Wanted: the diagonal that holds up the front of a hanging safety fence.

It runs from the top of a horizontal frame member, 40 mm wide, to the front face of an upright post, 50 mm wide. On its centreline the lower end meets the frame 1,350 mm ahead of the post's face, and it rises at 39°. The frame ends 1,410 mm ahead of that face, and its corner there must stay free for welding: a cross-member, also 40 mm wide, butts against its inner side, flush with its front end. Both neighbours are thin-walled steel and painted yellow after welding.

It carries about 25 kg at the lower end, always pulling. Robots pass close by, so it must not be wider than the frame. One per robot, 60 a year.

The pull is small: 25 x 9.81/sin 39° = 390 N. Almost any section would carry it, about 1 MPa in a square tube of 40 x 40 x 2.5 mm. I choose that tube because it is exactly as wide as the frame member and lies within the post's 50 mm, so both ends can be welded all round.

The material is S235, like its neighbours. On the centreline it measures 1,350/cos 39° = 1,737 mm.

Two saw cuts make the whole piece. The lower end is cut 51° from square to lie flat on the frame, the upper end 39° from square to lie flat on the post. The lower face grows to 64 mm long and ends 28 mm short of the frame's front corner. The cross-member's upper seam runs 40 mm back from that corner, so the foot stands over its last 12 mm: weld that seam first, and grind it flush there before the brace goes on. There are no holes, plates or screws.

CAD program (CadQuery, mm):

```python
"""Long brace, drawn lying along x: the origin is the middle of its foot on the frame, its head on the post is at +x, and +z is its upper side."""

import math
import cadquery as cq

BAR = 40
BRACE_ANGLE = 39
BRACE_REACH = (1350, 480)


def hollow_section(w, h, wall, r, start, length):
    """A rounded tube along x, from the level start."""
    plane = cq.Workplane("YZ", origin=(start, 0, 0))
    outer = plane.rect(w, h).extrude(length).edges("|X").fillet(r)
    inner = plane.rect(w - 2 * wall, h - 2 * wall).extrude(length).edges("|X").fillet(r - wall)
    return outer.cut(inner)


BAR_TUBE = (BAR, BAR, 2.5, 5)


def brace_long(reach):
    return reach / math.cos(math.radians(BRACE_ANGLE))


reach = BRACE_REACH[0]
length = brace_long(reach)

# side view with the mitred ends, taller than the tube
foot = BAR / math.tan(math.radians(BRACE_ANGLE))
head = BAR * math.tan(math.radians(BRACE_ANGLE))
mitres = (
    cq.Workplane("XZ")
    .polyline([(foot, -BAR), (length - head, -BAR), (length + head, BAR), (-foot, BAR)])
    .close()
    .extrude(BAR, both=True)
)

result = hollow_section(*BAR_TUBE, -BAR, length + 2 * BAR).intersect(mitres)
```
